On the front of a rental robot, the battery isolator must be easy to turn by hand yet safe from passing knocks. Its knob is 38 mm across on a 44 mm collar and stands 25 mm above its mounting face; the body needs a 22.3 mm hole and is clamped by a nut from behind. The robot's shell is 2 mm painted steel sheet with a 58 mm square window, corners of 5 mm radius, at that place. The part joins the shell's inner face and sets the switch back, so that the knob projects no more than 5 mm beyond the outside. Indoor use; 200 a year.

A box set behind the window puts the switch's face 22 mm back, so only 3 mm of the knob shows. Inside it is 58 mm square like the window, which leaves 10 mm round the knob for fingers.

At 200 a year a drawing tool isn't worth making. A cross is laser-cut from 1.5 mm DC01 and folded up on four sides, with bends of 1.5 mm inner radius. That steel bends without cracking, welds to the shell and takes the same paint.

The walls are 21.5 mm high overall, so their edges meet the shell's inner face and can be stitched to it from behind. Above the bends they widen until the corners close to less than half a millimetre, which needs no corner weld.

The floor has a single 22.3 mm hole at its centre for the switch.

The part in build123d (millimetres):

```python
"""Switch cup."""

from build123d import *

LOWER_T = 2
SHEET_T = 1.5
SWITCH_CUP = (58, 22)
PANEL_HOLE = 22.3
DOWN = (Align.CENTER, Align.CENTER, Align.MAX)


def channel_section(plane, clear, leg, t):
    """A sheet channel on z = 0, bent at a radius of one thickness."""
    with BuildSketch(plane) as section:
        with Locations((0, leg)):
            RectangleRounded(clear + 2 * t, 2 * leg, 2 * t)
            RectangleRounded(clear, 2 * leg - 2 * t, t, mode=Mode.SUBTRACT)
            Rectangle(2 * clear, 2 * leg, align=(Align.CENTER, Align.MIN), mode=Mode.SUBTRACT)
    return section.sketch


def cup_leg(size):
    return size[1] - LOWER_T + SHEET_T


CUP_WING = SHEET_T - 0.3  # the walls widen past the bend to close the corners
size = SWITCH_CUP

clear, leg, t = size[0], cup_leg(size), SHEET_T
with BuildPart() as piece:
    for plane in (Plane.XZ, Plane.YZ):
        extrude(channel_section(plane, clear, leg, t), amount=clear / 2 - t, both=True)
    with PolarLocations(clear / 2 + t / 2, 4), Locations((0, 0, leg)):
        Box(t, clear - 2 * t + 2 * CUP_WING, leg - 3 * t, align=DOWN)
    Hole(PANEL_HOLE / 2)

result = piece.part
```
